One quarter-turn handle shuts a 2.2 m high cabinet door at three points, and this part on its spindle must catch a keeper on the box and push two rods 32.5 mm in opposite directions, along lines 16.3 mm either side of the spindle's axis. The spindle ends in an 8 mm square, 4.56 mm long, behind a 14 mm shoulder, with an M6 screw and an 18 mm washer; the rods hang on shoulder screws 8 mm in diameter and 5 mm long, and with the door shut the spindle's shoulder lies 0.1 mm behind the keeper's inner face. The keeper starts 45 mm from the axis and the side wall stands at 66.9 mm; before latching, the gasket holds the door 4.5 mm further out, and once shut it loads this catch with about 220 N, a third of 650 N. We build 2,000 doors a year.

Two cranks at 45°, 23 mm from the axis, put each rod's eye on the same line at both ends of the quarter turn, and 2 × 23 × sin 45° gives the 32.5 mm stroke.

The arm reaches 54 mm, so it laps 9 mm under the keeper. It has to find the keeper while the door still stands 4.5 mm out. Its leading side therefore carries a wing bent back 15°, whose tip lies 5.5 mm lower and then draws the door in. The wing's corner sweeps 65.6 mm, just inside the wall.

The plate is 4.76 mm thick. That is more than the square's length, so the washer clamps it, and less than the screws' shoulders, so the rods stay free. At the washer's edge the 28 mm arm sees 220 × 40 / (28 × 4.76² / 6), about 83 MPa, which S355 carries easily. It is laser-cut, folded once and zinc plated.

The part in build123d (millimetres):

```python
"""Latch cam. Its wing runs under the keeper first, and draws the door down on its gasket; its two cranks shoot the rods.
It is drawn unlatched, about the spindle's axis, with +z out through the door: z = 0 is the washer's face, and the face at z = CAM_T lies on the spindle's shoulder.
Seen from outside, a clockwise quarter turn takes the arm from -y to the keeper at -x."""

import math
from build123d import *

LATCH_TURN = 90
LATCH_SQUARE = 8
ROD_CRANK = 23
ROD_X = ROD_CRANK * math.sin(math.radians(LATCH_TURN / 2))  # beside the spindle; it is also half the stroke
GUIDE_PLAY = 0.3
CAM_T = 4.76
CAM_W = 28
CAM_REACH = 54
CAM_WING, CAM_WING_L, CAM_RAMP = 21, 18, 15  # the wing's width, length and slope
ROD_SHOULDER = (8, 5)
RUN = 0.1
CUT = Mode.SUBTRACT
X, Y, Z = Vector(1, 0, 0), Vector(0, 1, 0), Vector(0, 0, 1)


def about(middle, size):
    return middle - size / 2, middle + size / 2


def both(half):
    return -half, half


def turned(point, angle, origin=(0, 0)):
    """An (x, z) point turned about +y, then moved to origin."""
    c, s = math.cos(math.radians(angle)), math.sin(math.radians(angle))
    return origin[0] + point[0] * c + point[1] * s, origin[1] - point[0] * s + point[1] * c


def bent(points, t, r=None):
    """The section of a sheet of thickness t whose middle runs through the points, with inner radius r."""
    with BuildSketch() as sketch:
        with BuildLine():
            FilletPolyline(*points, radius=(r or t) + t / 2)
        trace(line_width=t)
    return sketch.sketch


def slot(a, b, w):
    """A slot with round ends about a and b."""
    with BuildSketch() as sketch:
        SlotCenterPoint(((a[0] + b[0]) / 2, (a[1] + b[1]) / 2), b, w)
    return sketch.sketch


def along_y(sketch, ys, mode=Mode.ADD):
    """Extrudes an (x, z) sketch."""
    extrude(Plane.XZ.offset(-ys[0]) * sketch, ys[1] - ys[0], dir=Y, mode=mode)


def pad(xs, ys, zs, draft=0, r=0, pull=Z, mode=Mode.ADD, end_r=0):
    """A rectangle with corners r, extruded along the pull from the first value of that range to the second, narrowing by the draft. Its far end is rounded with end_r."""
    if pull == Z:
        run, size = zs[1] - zs[0], (abs(xs[1] - xs[0]), abs(ys[1] - ys[0]))
        plane = Plane((sum(xs) / 2, sum(ys) / 2, zs[0]), X, Z * run)
    else:
        run, size = xs[1] - xs[0], (abs(ys[1] - ys[0]), abs(zs[1] - zs[0]))
        plane = Plane((xs[0], sum(ys) / 2, sum(zs) / 2), Y, X * run)
    with BuildPart() as feature:
        with BuildSketch():
            RectangleRounded(*size, r) if r else Rectangle(*size)
        extrude(amount=abs(run), taper=draft)
        if end_r:
            fillet(feature.edges().group_by(Axis.Z)[-1], end_r)
    add(plane * feature.part, mode=mode)


def pocket(xs, ys, zs, draft=0, r=0, pull=Z, end_r=0):
    pad(xs, ys, zs, draft, r, pull, CUT, end_r)


def bosses(points, d, way, length, draft=0, mode=Mode.ADD):
    end, standing = d / 2 - length * math.tan(math.radians(draft)), (Align.CENTER, Align.CENTER, Align.MIN)
    with Locations(*[Plane(point, z_dir=way) for point in points]):
        Cone(d / 2, end, length, align=standing, mode=mode) if draft else Cylinder(d / 2, length, align=standing, mode=mode)


def holes(points, d, way, depth, draft=0):
    bosses(points, d, way, depth, draft, CUT)


t, edge, cranks = CAM_T, -CAM_W / 2, [(x, x) for x in both(ROD_X)]
fold = (edge - t / 2, t / 2)
with BuildPart() as part:
    with BuildSketch() as blank:
        add(slot(*cranks, CAM_W))
        Rectangle(CAM_W, CAM_REACH, align=(Align.CENTER, Align.MAX))
        fillet([corner for corner in blank.vertices() if abs(abs(corner.X) + edge) < RUN and -CAM_REACH < corner.Y], t / 2)
    extrude(amount=t)
    along_y(bent([(edge, t / 2), fold, turned((-CAM_WING, 0), -CAM_RAMP, fold)], t, 2 * t), (-CAM_REACH, CAM_WING_L - CAM_REACH))
    pocket(about(0, LATCH_SQUARE + 2 * RUN), about(0, LATCH_SQUARE + 2 * RUN), (0, t))
    holes([(x, y, 0) for x, y in cranks], ROD_SHOULDER[0] + GUIDE_PLAY, Z, t)

result = part.part
```
